Please design the carrier for a servo motor's encoder disc. It turns with the shaft at up to 3000 rpm, and any play in it would show as an angle error.

Count from the shaft's end face, positive away from the motor. The shaft ends in a ground taper: 10 mm across at −8, narrowing 1 in 10 to 9.2 at the end, with an M3 hole tapped 8 mm deep, whose first 1 mm is opened out into a 60° centre. At −8 it steps out to 16 mm.

The disc is glass, 40 mm across and 1 mm thick, with a 14 mm bore. Its front face belongs at +2. It is pushed true under a microscope before it is fixed. Sensors look at its back from +4.5, and their board starts at +6 with an 8 mm hole on the axis. The hub must come off for repair. The space is clean and dry; 30,000 a year.

Everything here is round and must run true, so the hub is turned from 6061 bar.

Its bore follows the shaft's 1 in 10 taper, which centres it without play. The bore's floor lies 0.5 mm beyond the shaft's end and the hub's front 1 mm short of the step, so nothing but the taper can seat. One M3 × 10 screw through a 3.4 mm hole draws it on, with 5.5 mm of thread in the shaft. The taper grips by itself; a puller behind the flange frees it. The screw's head ends at +6.5, inside the board's 8 mm hole.

The body is 16 mm across, with about 3 mm of wall at the mouth. A flange 26 mm across carries the disc at +2 and gives the glue a broad, flat ring. The spigot is 13.8 mm in the disc's 14 mm bore, which leaves 0.1 mm each way to push the track true before the glue is cured.

CAD program (CadQuery, mm):

```python
"""Encoder hub. +Z points away from the motor; the shaft's end face, from which the brief counts, lies at Z = 114."""

import cadquery as cq

HUB_SEAT_D, HUB_TAPER = 10, 1 / 10  # a ground taper centres the encoder's hub without play
HUB_SEAT_Z, SHAFT_END = 106, 114
HUB_FRONT, HUB_FLOOR, HUB_D, HUB_FLANGE_D, HUB_BACK = 107, 114.5, 16, 26, 117.5
DISC_Z = 116
DISC_BORE = 14


def taper(z):
    """Radius of the hub's seat."""
    return (HUB_SEAT_D - HUB_TAPER * (z - HUB_SEAT_Z)) / 2


HUB_FRONT_PATH = [(HUB_D / 2 - 0.3, HUB_FRONT), (HUB_D / 2, HUB_FRONT + 0.3), (HUB_D / 2, SHAFT_END), (HUB_FLANGE_D / 2, SHAFT_END), (HUB_FLANGE_D / 2, DISC_Z)]
DISC_SPIGOT = DISC_BORE - 0.2  # room to push the disc's track true to the taper before its glue is cured
HUB_REAR_PATH = [(DISC_SPIGOT / 2 - 0.3, HUB_BACK), (DISC_SPIGOT / 2, HUB_BACK - 0.3), (DISC_SPIGOT / 2, DISC_Z)]
HUB_BORE = [(taper(HUB_FRONT) + 0.3, HUB_FRONT), (taper(HUB_FRONT + 0.3), HUB_FRONT + 0.3), (taper(HUB_FLOOR), HUB_FLOOR), (3.4 / 2, HUB_FLOOR)]

hub = (
    cq.Workplane("XZ")
    .polyline([*HUB_FRONT_PATH, *HUB_REAR_PATH[::-1], (3.4 / 2, HUB_BACK), *HUB_BORE[::-1]])
    .close()
    .revolve(360, (0, 0), (0, 1))
)

result = hub
```
